The rear wheel of a pool robot is set by hand to −15, 0 or +15°, and this piece holds it. Heights are from the pool floor on the steering axis. The wheel is 42 mm across with a 23.4 mm hub, on a 5 mm pin at 21 mm. Above it is a well of 31 mm radius with its roof at 50 mm, and a guide bore of 8.9 mm narrowing to 8.55 mm at 69 mm. Ribs 2.6 mm thick hang from the roof between radii 24 and 31 mm: at ±7.5° down to 47.5 mm, and at ±22.5° down to 43 mm. A spring inside the body pushes up on a washer at 72 mm; the user pulls the wheel down 3 mm to turn it. Set down on land, the wheel takes 75 N upward and 22 N sideways at the floor. It works in chlorinated water; 30,000 a year.

The ribs and the 3 mm pull set the index tooth. Its top stands at 49.5 mm, 2 mm up between the ribs, and clears them by 1 mm when pulled down. The outer ribs hang lower, so they still stop it at either end.

The 75 N goes through a 12 mm shoulder that bears on the well's roof, not through the spring. Sideways, 22 N at 50 mm bends the stem with 1,100 N mm. The stem is 8.4 mm there and cored to 4.5 mm, which gives about 21 MPa. Acetal carries that and slides in the wet guide.

Two legs about 3 mm thick hang from a 3 mm bridge and stand at least 23.8 mm apart, so the hub runs free. A 3.9 mm screw in the stem's top holds the spring's washer. The fork is moulded, parted on top of the bridge, and a slide cores the holes for the pin.

The part in FreeCAD (millimetres):

```python
"""Steering fork. Origin on the floor under its stem.."""

import FreeCAD as App
import Part
from FreeCAD import Vector
from math import acos, cos, radians, tan

BIG_PILOT = 3.2
WHEEL_R = 21
AXLE_D = 5
STEER_ROOF_Z = 50
STEM_D = 8
STEM_TOP_Z = 72
FORK_HALF = 14
FORK_TOP_Z = 46.5


def rect(x0, x1, y0, y1, r=0):
    return [(x0, y0, r), (x1, y0, r), (x1, y1, r), (x0, y1, r)]


def turns(corners):
    """Each corner with its radius, the way in and the way out."""
    points = [Vector(x, y, 0) for x, y, _ in corners]
    for k, point in enumerate(points):
        yield point, corners[k][2], (point - points[k - 1]).normalize(), (points[(k + 1) % len(points)] - point).normalize()


def inward(corners, by):
    """The outline moved inward, with its radii following."""
    moved = []
    for point, r, a, b in turns(corners):
        point = point + Vector(-a.y - b.y, a.x + b.x, 0) * (by / (1 + a.dot(b)))
        moved.append((point.x, point.y, r and max(r - by if a.cross(b).z > 0 else r + by, 0.3)))
    return moved


def rim(corners, z=0):
    """The outline as a wire at height z."""
    bends, lift = [], Vector(0, 0, z)
    for point, r, a, b in turns(corners):
        half = acos(a.dot(b)) / 2
        middle = point + (b - a).normalize() * (r / cos(half) - r)
        bends.append((point - a * (r * tan(half)) + lift, middle + lift, point + b * (r * tan(half)) + lift, r))
    edges = []
    for (start, middle, end, r), following in zip(bends, bends[1:] + bends[:1]):
        if r:
            edges.append(Part.Arc(start, middle, end).toShape())
        edges.append(Part.LineSegment(end, following[0]).toShape())
    return Part.Wire(edges)


def lofted(*levels):
    """A solid through (outline, z) levels."""
    return Part.makeLoft([rim(corners, z) for corners, z in levels], True, True)


def block(corners, z0, z1, draft=1.0):
    """A prism that narrows by its draft from z0 toward z1. The outline is true at z0."""
    if not draft:
        return Part.Face(rim(corners, z0)).extrude(Vector(0, 0, z1 - z0))
    return lofted((corners, z0), (inward(corners, abs(z1 - z0) * tan(radians(draft))), z1))


def either_way(corners, z0, z1, split, draft=0.5):
    """A prism that narrows both ways from its parting."""
    lean = tan(radians(draft))
    return lofted((inward(corners, (split - z0) * lean), z0), (corners, split), (inward(corners, (z1 - split) * lean), z1))


def post(x, y, z0, z1, d, draft=0.5):
    """A round boss or hole of diameter d at z0, which narrows by its draft toward z1."""
    foot, way, height = Vector(x, y, z0), Vector(0, 0, 1 if z1 > z0 else -1), abs(z1 - z0)
    if not draft:
        return Part.makeCylinder(d / 2, height, foot, way)
    return Part.makeCone(d / 2, d / 2 - height * tan(radians(draft)), height, foot, way)


def along_x(solid):
    """Lays a form drawn in (y, z) along x."""
    return solid.transformed(App.Placement(Vector(0, 0, 0), App.Rotation(Vector(1, 1, 1), 120)).toMatrix())


def both_sides(*solids):
    return [*solids, *(s.mirror(Vector(0, 0, 0), Vector(1, 0, 0)) for s in solids)]


HUB_HALF = 11.7

leg = [(-7, WHEEL_R - 7, 6), (7, WHEEL_R - 7, 6), (14, 45, 0), (-14, 45, 0)]
fork = block(rect(-FORK_HALF - 1.2, FORK_HALF + 1.2, -14.5, 14.5, 2), FORK_TOP_Z, FORK_TOP_Z - 3)
fork = fork.multiFuse([
    *both_sides(along_x(block(leg, 5, 20, 0)).common(block(rect(HUB_HALF + 0.2, FORK_HALF + 1.1, -20, 20), 45, 10, 0.5))),
    either_way(rect(-1.6, 1.6, 12, 28), FORK_TOP_Z - 3, FORK_TOP_Z + 3, FORK_TOP_Z, 1),  # index tooth
    block([(-5, 13, 0), (5, 13, 0), (1.2, 23, 0), (-1.2, 23, 0)], FORK_TOP_Z, FORK_TOP_Z - 2.9),
    post(0, 0, 46, STEER_ROOF_Z, 12),
    post(0, 0, STEER_ROOF_Z - 1, STEM_TOP_Z, STEM_D + 0.4),
]).removeSplitter()
fork = fork.cut([post(0, 0, STEM_TOP_Z, 59, BIG_PILOT), post(0, 0, 43, 57, 5.2, 3)])
fork = fork.cut(along_x(post(0, WHEEL_R, -20, 20, AXLE_D + 0.2, 0)))

result = fork.removeSplitter()
Part.show(result)
```
